- Joins two folding blades to a drone's motor. It turns at up to 5,500 rpm. 480 a year.
- Datum: the motor's flat top face, 57 mm across, on the axis.
- The motor offers a 3.95 mm pilot, 4 mm high, and two M3 threads 6 mm either side of the axis, 6 mm deep. The 12 mm long screws have heads 5.5 mm wide and 3 mm high.
- The blades pivot on upright M4 countersunk screws 24 mm either side, put in from below. Each blade's eye is 19 mm across and, with its washers, forms a stack 7.5 mm high.
- A tie plate lies over both stacks, its underside 11.5 mm up.
- Blades must fold at least 90 degrees either way.
- Each blade pulls outward with 810 N. Together they lift 36 N.

The blades' pull crosses this part from one pivot to the other, so I mill it in one piece from 7075-T6.

Under each blade is a 4 mm ear, 14 mm wide with a round end. At the pivot about 34 mm² remains beside the countersunk hole. If the ear took the whole 810 N it would see 24 MPa in direct pull. The countersink is needed because the ears lie flat on the motor, where a raised head would foul.

The middle is a block 28 mm long and 11.5 mm high, so the tie plate rests on it level with the stacks. Its ends stand 0.5 mm clear of the blades' eyes, and its narrow width lets them fold past a right angle.

The motor screws sit in 6 mm counterbores whose floor is 6.5 mm up, which puts 5.5 mm of each screw into the motor. A 4 mm bore centres the hub on the pilot. Each flank has a scallop, 3.5 mm deep at the bottom.

CAD program (CadQuery, mm):

```python
"""Prop hub."""

import cadquery as cq

SIDES = [-1, 1]
M3_CLEAR = 3.4
M3_COUNTERBORE = 6
M4_CLEAR = 4.1
M4_SINK = 9
PILOT_D = 4
PROP_SCREW_X = 6
PIVOT_X = 24
HUB_W = 14
HUB_EAR = 4
HUB_BLOCK = 28
HUB_H = 11.5
HUB_SEAT = 6.5
SCALLOP_D, SCALLOP_Y, SCALLOP_Z = 20, 13, -3

screws = [(i * PROP_SCREW_X, 0) for i in SIDES]
scallops = (
    cq.Workplane("XY")
    .pushPoints([(0, j * SCALLOP_Y, SCALLOP_Z) for j in SIDES])
    .sphere(SCALLOP_D / 2)
)

hub = (
    cq.Workplane("XY")
    .slot2D(2 * PIVOT_X + HUB_W, HUB_W)
    .extrude(HUB_EAR)
    .union(cq.Workplane("XY").box(HUB_BLOCK, HUB_W, HUB_H, centered=(True, True, False)))
    .cut(scallops)
    .faces(">Z")
    .workplane(origin=(0, 0, 0))
    .hole(PILOT_D)
    .faces(">Z")
    .workplane(origin=(0, 0, 0))
    .pushPoints(screws)
    .cboreHole(M3_CLEAR, M3_COUNTERBORE, HUB_H - HUB_SEAT)
    .faces("<Z")
    .workplane(origin=(0, 0, 0))
    .pushPoints([(i * PIVOT_X, 0) for i in SIDES])
    .cskHole(M4_CLEAR, M4_SINK, 90)
)

result = hub
```
